Two lithium-polymer packs lie side by side on the metal floor of a drone's battery tray, and something has to lie between. Take the middle of the floor as datum.

Each pack is 76 mm wide, 184 long and weighs 1.62 kg; their centres are at x = ±39. The floor is flat over 156 x 184 mm. It has openings of 34 x 68 mm at x = ±52, and three of 54 x 30 mm at y = -40, 0 and 40. Flush heads of pressed-in posts lie in it too. Up to 3 mm of height is free under the packs.

Packs slide in and out from one end several times a day. A landing presses each down with 127 N. Expect dust and some damp. One per aircraft, 100 a year.

Pouch cells must not rub on metal edges or post heads, so the layer should be soft and stay put while packs slide over it. Closed-cell foam with an adhesive back does both, and takes up little water.

One sheet serves both packs. It is 154 mm wide, from the outer edge of one pack to that of the other, and 184 mm long, with 4 mm corners so that they do not peel. At 2 mm it stays inside the free height.

I repeat the floor's openings in the foam, so no unsupported foam hangs across them. About 18,800 mm² is left under the packs. Both packs together press with 254 N in a landing, which is 0.014 MPa, little for foam.

The outline and five windows are laser-cut from sheet in one pass, with no cutting die to pay for.

The part in build123d (millimetres):

```python
"""Battery mat."""

from build123d import *

PACK = (76, 184, 54)
PACK_X = 39
MAT_T = 2
BAY_BEND = 2
BAY_L = PACK[1] + 2 * (MAT_T - BAY_BEND)


def bay_windows():
    with BuildSketch() as windows:
        with GridLocations(104, 1, 2, 1):
            RectangleRounded(34, 68, 6)
        with GridLocations(1, 40, 1, 3):
            RectangleRounded(54, 30, 6)
    return windows.sketch


# Keeps the packs off the metal
with BuildPart() as mat:
    with BuildSketch():
        RectangleRounded(2 * PACK_X + PACK[0], BAY_L, 4)
        add(bay_windows(), mode=Mode.SUBTRACT)
    extrude(amount=MAT_T)

result = mat.part
```
